Design the rear closing piece of a miniature actuator, 1,500 a year, which passes 90 N either way between a force sensor and the motor housing. From its rear face, x runs forwards on the axis, y sideways and z up. The motor housing's face is at x = 3.2, with an 8 mm bore, and two M1.6 tie screws with 3 mm heads pass at y = 4.1, z = ±3.7. The sensor's 6.6 mm rim must stop at x = 3.6; its key, 2.6 mm wide, and a flat lead go on towards -y. An M7 x 0.35 ring nut clamps the rim from behind. A bearing, 3 mm outside and 1 mm wide, ends at x = 5.1 with a 0.2 mm spring behind it. A board, 6.2 mm wide here, rests at y = -4.1. Just in front, a magnet's field must reach sensors on that board. A guard over the board's connector sits on this piece at y = -3, held by two M1 screws at x = 1.6, z = ±5.05, which reach 1.5 mm in. The motor's hood has a hook at top and bottom, which needs room from x = 2.5 to 3.2, y = -2.95 to 1.2 and beyond z = ±5.05.

This piece carries thrust, holds a bearing and must not disturb a magnetic field. Stainless steel 303 is practically non-magnetic, cuts well and takes the fine M7 thread. I mill it from bar, with pilot and bearing seat in one set-up so that they run true.

- The pilot is 7.98 mm in diameter and reaches x = 5.1.
- From behind, a 6.65 mm bore takes the sensor's rim down to a floor at x = 3.6, with the thread in its rear 2.8 mm.
- Pushing loads the neck between bore and pilot, about 0.67 mm thick: 90 N over some 13 mm² is 7 MPa.
- A slot 2.8 mm wide through the pilot takes key and lead, so the sensor cannot turn.
- The tie screws' heads are sunk 1.6 mm.
- The board lies on its edges only. Between them a 0.15 mm relief keeps its solder and vias off the metal.

Two 0.6 mm slits run along the top and bottom.

CAD program (build123d, mm):

```python
"""Rear end. Non-magnetic, so that the encoder magnet's field passes its pilot and reaches the Hall sensors"""

from build123d import *

REAR_X = 0.3
MOTOR_X = 3.5
GAP = 0.05
END_PLAY = 0.15
LEAD_IN = 0.3
MOUTH = 0.2
M1 = 1
M1_CORE = 0.75
TAP_RUN, DRILL_RUN = 0.4, 0.8  # thread and core hole beyond a screw's tip
BLOCK_Y = 6.75
BLOCK_Z = 6
BLOCK_CHAMFER = 0.9
CORE_Z = 5
BOARD_Y = 4.1
TIE_Y = 4.1
TIE_Z = 3.7
TIE_D = 1.6
TIE_CLEAR = 1.7
TIE_HEAD = 3.2
REAR_L = MOTOR_X - REAR_X
REAR_NEAR_Y, REAR_STEP, SLIT_Y, SLIT_W, SEAT_Z = 3, 0.5, 1.5, 0.6, 3.15
SENSOR_L = 3.9
BOSS_L = 2.9
RING_NUT_D = 7
RING_NUT_PITCH = 0.35
SENSOR_THREAD_L = BOSS_L + MOUTH - REAR_X
PILOT_X, PILOT_FLAT_Y, PILOT_FLAT_L, LEAD_SLOT_Y, LEAD_SLOT_Z, REAR_HOLE_D, VIA_RELIEF_Z = 5.4, 3.1, 1.1, 1.9, 1.4, 2.4, 2.2
GUARD_SCREW_AT = 1.6
GUARD_SCREW_Z = 5.05
ROOM_R = 1
HOOK_L = 0.7
STATOR_D = 8
PILOT_D = STATOR_D - 0.02
MOTOR_BEARING = (1, 3, 1)
MOTOR_SEAT_D = MOTOR_BEARING[1]
SPRING_FITTED = 0.2
PX = (1, 0, 0)
NX = (-1, 0, 0)
PY = (0, 1, 0)
BOTH = (1, -1)
CUT = Mode.SUBTRACT
UPRIGHT = (Align.CENTER, Align.CENTER, Align.MIN)
REAR_TAPS = [((GUARD_SCREW_AT, -REAR_NEAR_Y, s * GUARD_SCREW_Z), PY, 1.5) for s in BOTH]


def block(xs, ys, zs, mode=Mode.ADD):
    """A box between two values on each axis."""
    with Locations((min(xs), min(ys), min(zs))):
        Box(*(abs(b - a) for a, b in (xs, ys, zs)), align=Align.MIN, mode=mode)


def round_bar(at, along, d, length, mode=Mode.ADD):
    with Locations(Plane(at, z_dir=along)):
        Cylinder(d / 2, length, align=UPRIGHT, mode=mode)


def bore(at, along, d, depth, lead_in=0):
    round_bar(at, along, d, depth, CUT)
    if lead_in:
        with Locations(Plane(at, z_dir=along)):
            Cone(d / 2 + lead_in, d / 2, lead_in, align=UPRIGHT, mode=CUT)


def tapped(holes):
    for at, along, grip in holes:
        bore(at, along, M1, grip + TAP_RUN)
        bore(at, along, M1_CORE, grip + DRILL_RUN)


def section(near, far, half_z, near_top=0, near_foot=0, far_top=0, far_foot=0, x=0):
    """A rectangle across the axis, with a chamfer at each corner that is given one."""
    corners = [(near, half_z, near_top), (near, -half_z, near_foot), (far, half_z, far_top), (far, -half_z, far_foot)]
    with BuildSketch(Plane.YZ.offset(x)) as plan:
        with Locations(((near + far) / 2, 0)):
            Rectangle(far - near, 2 * half_z)
        for y, z, size in corners:
            if size:
                chamfer(plan.vertices().sort_by_distance((y, z, 0))[0], size)
    return plan.sketch


floor, end = SENSOR_L - REAR_X, PILOT_X - REAR_X
with BuildPart() as rear:
    extrude(section(-REAR_NEAR_Y, BLOCK_Y, BLOCK_Z, far_top=BLOCK_CHAMFER, far_foot=BLOCK_CHAMFER), REAR_L)
    block((0, REAR_L), (-BOARD_Y, 0), (-SEAT_Z, SEAT_Z))
    block((0, REAR_STEP), (-BOARD_Y, SLIT_Y), (-BLOCK_Z, BLOCK_Z), CUT)
    round_bar((REAR_L, 0, 0), PX, PILOT_D, end - REAR_L)
    chamfer(rear.edges().group_by(Axis.X)[-1], LEAD_IN)
    block((end - PILOT_FLAT_L, end), (-PILOT_D, -PILOT_FLAT_Y), (-PILOT_D, PILOT_D), CUT)  # room for the gauge's lead
    block((0, REAR_L), (-BOARD_Y, END_PLAY - BOARD_Y), (-VIA_RELIEF_Z, VIA_RELIEF_Z), CUT)  # clears the vias under the connector
    bore((0, 0, 0), PX, RING_NUT_D, SENSOR_THREAD_L)
    bore((0, 0, 0), PX, RING_NUT_D - RING_NUT_PITCH, floor)
    bore((0, 0, 0), PX, REAR_HOLE_D, end)
    bore((end, 0, 0), NX, MOTOR_SEAT_D, MOTOR_BEARING[2] + SPRING_FITTED, MOUTH)
    with BuildSketch(Plane.YZ.offset(REAR_L)):  # takes the sensor's key and the gauge's lead
        with Locations((-LEAD_SLOT_Y - STATOR_D / 2, 0)):
            RectangleRounded(STATOR_D, 2 * LEAD_SLOT_Z, ROOM_R)
    extrude(amount=end - REAR_L, mode=CUT)
    for s in BOTH:
        block((0, REAR_L), (SLIT_Y - SLIT_W / 2, SLIT_Y + SLIT_W / 2), (s * CORE_Z, s * BLOCK_Z), CUT)
        block((REAR_L - HOOK_L - GAP, REAR_L), (-BOARD_Y, SLIT_Y), (s * CORE_Z, s * BLOCK_Z), CUT)
        bore((0, TIE_Y, s * TIE_Z), PX, TIE_CLEAR, REAR_L)
        bore((0, TIE_Y, s * TIE_Z), PX, TIE_HEAD, TIE_D)
    tapped(REAR_TAPS)

result = rear.part
```
